We need a spring that pushes a loose half-core up against its fixed partner, so that their lapped faces stay shut.

Take the datum midway between two ledges, at the height of their tops. The ledges run from 22.3 to 29.4 mm each side of the middle and end in upright stops. Ribs leave 17.8 mm across. The core's flat underside sits 4.4 mm above the ledges when closed. It can rise to 5.9 mm and be pressed down to 3.2 mm.

Force: 30 to 50 N at 4.4 mm, still pushing at 5.9 mm, and no lasting set after a visit to 3.2 mm. It sits loaded for years in a dry indoor panel and can't be reached once the case is shut. Quantity: 20,000 a year.

With only 4.4 mm of height but nearly 59 mm of length, a bowed leaf suits better than a coil. I stamp it from 301 stainless strip, which needs no plating.

The leaf is 0.5 mm thick and 17 mm wide, 0.4 mm clear of the ribs on each side. A flat crown 3 mm long carries the core. Two legs slope down at 9° to flat feet that slide on the ledges. The feet end 28.8 mm from the middle, so they have about 0.6 mm to spread before the stops.

This is the fitted shape; free, it stands 3.8 mm taller. At about 10.8 N/mm that gives 41 N. The lever from crown to foot is 25.1 mm, so the stress is 6 x 20.5 x 25.1 / (17 x 0.5²) = 730 MPa, and about 960 MPa at the lowest position. The strip must be ordered hard enough for that. Inner bend radii are 3 mm, six thicknesses.

CAD program (build123d, mm):

```python
"""Core spring. A bowed leaf: its feet slide on the case's ledges, its crown carries the core."""

from math import cos, radians, sin
from build123d import *

CORE_BUILD = 15
EYE_BOTTOM = 27
CORE_BOTTOM = EYE_BOTTOM - CORE_BUILD
LEAF_T, LEAF_W, LEAF_R, LEAF_ANGLE, LEAF_CROWN, LEAF_FOOT = 0.5, 17, 3, 9, 3, 2.2
LEDGE_Z = 7.6
LEAF_RISE = CORE_BOTTOM - LEDGE_Z - LEAF_T
LEAF_LEG = (LEAF_RISE - (2 * LEAF_R + LEAF_T) * (1 - cos(radians(LEAF_ANGLE)))) / sin(radians(LEAF_ANGLE))

mid_r = LEAF_R + LEAF_T / 2
with BuildPart() as spring:
    with BuildSketch(Plane.XZ):
        with BuildLine():
            crown = Line((0, LEAF_RISE + LEAF_T / 2), (LEAF_CROWN / 2, LEAF_RISE + LEAF_T / 2))
            knee = JernArc(crown @ 1, crown % 1, mid_r, -LEAF_ANGLE)
            leg = PolarLine(knee @ 1, LEAF_LEG, -LEAF_ANGLE)
            heel = JernArc(leg @ 1, leg % 1, mid_r, LEAF_ANGLE)
            PolarLine(heel @ 1, LEAF_FOOT, 0)
        trace(line_width=LEAF_T)
    extrude(amount=LEAF_W / 2, both=True)
    mirror(about=Plane.YZ)

result = spring.part
```
